Two of these form the sides of a crawler's lifting beam, standing at x ±35 and exposed to sewage; 400 a year. With z up from the roll axis and y to the rear from the middle axle, each takes M4 screws to a head mount at y −154 and −174, z 7, and to a rear box at y 199, z 17 and y 230, z −2, an 8 mm pivot at y 184, z 3.4, a 10 mm bush sliding along z 3.4 from y −135.3 to −35.5, where the rise must stop, and, on one side, limit switches on M3 screws at y −135.3, −119.3, −23.5 and −7.5, z 25. When the lift is folded, an 18 mm brace between its links crosses under both rails at y −1.6, z −6. A canopy's skirt hangs at x 39.2, and a jam against the pipe's crown presses the front down with 340 N a side at y −192 while the bush stands at the end of its rise.

The jam decides the material. It loads the pivot vertically with 340 x 156.5 / 219.5 = 242 N, and 207 mm ahead of it, at the first switch hole behind the slot, the rail carries 50 N m. A strip 22 mm high and 4 mm thick with that hole in it sees about 200 MPa. That is the yield point of annealed 304, so I take half-hard 301 sheet, which yields at 760 MPa. A thicker sheet would foul the canopy, which clears this one by 0.2 mm.

The plate is laser-cut, and only the pivot is reamed. Its lower edge drops to z −7 round the slot and to z −11 at the pivot, and rises to z 8 between them, 5 mm above the folded lift's brace.

The slot is 10.3 mm high. Its rear end is the hard stop for the rise, and its front end lies 1 mm beyond the bush's travel. The switches' M3 holes are tapped through. Both sides use the same piece, and on one of them these holes stay empty.

CAD program (FreeCAD, mm):

```python
"""Upper rail, drawn flat: x runs to the rear from the middle axle, y up from the roll axis, z through the sheet."""

from math import cos, radians, sin

import FreeCAD as App
import Part
from FreeCAD import Vector

CLEAR = {2: 2.4, 2.5: 2.9, 3: 3.4, 4: 4.5, 5: 5.5}
LEAD_IN = 0.4


def polar(r, angle):
    return r * cos(radians(angle)), r * sin(radians(angle))


PLATE_T = 4
PIN_D = 8
ARM = 160
KINK = 10
UPPER_ANGLE, FOLDED_ANGLE, RAISED_ANGLE = 25, 4, 46.7  # of the upper arms: 200 mm of lift from folded to raised
LOWER_ANGLE = UPPER_ANGLE + KINK
FOOT_PIVOT = (170, 162)  # y, z
MIDDLE_PIVOT = (FOOT_PIVOT[0] - polar(ARM, LOWER_ANGLE)[0], FOOT_PIVOT[1] + polar(ARM, LOWER_ANGLE)[1])
BEAM_PIVOT = (MIDDLE_PIVOT[0] + polar(ARM, UPPER_ANGLE)[0], MIDDLE_PIVOT[1] + polar(ARM, UPPER_ANGLE)[1])
UPPER_SLIDER = [BEAM_PIVOT[0] - polar(2 * ARM, a)[0] for a in (FOLDED_ANGLE, UPPER_ANGLE, RAISED_ANGLE)]
SLOT_W = 10.3
UPPER_SLOT = (UPPER_SLIDER[0] - 1, UPPER_SLIDER[2])
HEAD_Z = 318
PIN_Z = BEAM_PIVOT[1] - HEAD_Z
CANOPY_Y = (-171.5, 252)
UPPER_RAIL_TOP, UPPER_RAIL_WAIST, SLOT_PLATE, PIVOT_PLATE = 30, 8, (-26, -7), (168, -11)
BOX_RAIL_SCREWS, MOUNT_RAIL_SCREWS = [(199, 17), (230, -2)], [(-154, 7), (-174, 7)]
REED_Z, REED_SCREWS, MAGNET_Y, REED_OFFSET = 25, (-8, 8), 14, 6  # at each stop the magnet stands short of the reed's middle, where it pulls hardest
REED_Y = [UPPER_SLIDER[0] + MAGNET_Y - REED_OFFSET, UPPER_SLIDER[2] + MAGNET_Y + REED_OFFSET]
MOUNT_Y = (-182, -146)
UPPER_RAIL_HOLES = [  # kind, at, d
    ("ream", [(BEAM_PIVOT[0], PIN_Z)], PIN_D),
    ("tap through", [(y + u, REED_Z) for y in REED_Y for u in REED_SCREWS], 3)]


def drill(table):
    """Makes the cutters for rows of through holes: threads at their major diameter, seats with a lead-in."""
    cutters = []
    for kind, at, d in table:
        for x, y in at:
            cutters.append(Part.makeCylinder(d / 2, PLATE_T, Vector(x, y, 0)))
            if kind == "ream":
                depth = LEAD_IN + 0.1
                cutters.append(Part.makeCone(d / 2 - 0.1, d / 2 + LEAD_IN, depth, Vector(x, y, PLATE_T - depth)))
    return cutters


def slab(ends, height, width):
    """Extrudes a slot with round ends, centred on the two ends at the given height."""
    (a, b), r = ends, width / 2
    low, high = height - r, height + r
    outline = Part.Wire([
        Part.LineSegment(Vector(a, low, 0), Vector(b, low, 0)).toShape(),
        Part.Arc(Vector(b, low, 0), Vector(b + r, height, 0), Vector(b, high, 0)).toShape(),
        Part.LineSegment(Vector(b, high, 0), Vector(a, high, 0)).toShape(),
        Part.Arc(Vector(a, high, 0), Vector(a - r, height, 0), Vector(a, low, 0)).toShape()])
    return Part.Face(outline).extrude(Vector(0, 0, PLATE_T))


def plate(corners, radius, holes, slot, seats):
    """A laser-cut plate with rounded corners, clearance holes for M4, and a slider's slot (ends, height)."""
    points = [Vector(x, y, 0) for x, y in corners]
    outline = Part.makePolygon(points + points[:1])
    piece = Part.Face(outline).extrude(Vector(0, 0, PLATE_T))
    upright = [e for e in piece.Edges if abs(e.CenterOfMass.z - PLATE_T / 2) < 0.01]
    piece = piece.makeFillet(radius, upright)
    for x, y in holes:
        piece = piece.cut(Part.makeCylinder(CLEAR[4] / 2, PLATE_T, Vector(x, y, 0)))
    piece = piece.cut(slab(slot[0], slot[1], SLOT_W))
    for cutter in drill(seats):
        piece = piece.cut(cutter)
    return piece


front, rear = MOUNT_Y[0] + 1, CANOPY_Y[1]
corners = [(front, SLOT_PLATE[1]), SLOT_PLATE, (SLOT_PLATE[0], UPPER_RAIL_WAIST), (PIVOT_PLATE[0], UPPER_RAIL_WAIST), PIVOT_PLATE, (rear, PIVOT_PLATE[1]),
           (rear, UPPER_RAIL_TOP), (front, UPPER_RAIL_TOP)]

result = plate(corners, 3, BOX_RAIL_SCREWS + MOUNT_RAIL_SCREWS, (UPPER_SLOT, PIN_Z), UPPER_RAIL_HOLES)
Part.show(result)
```
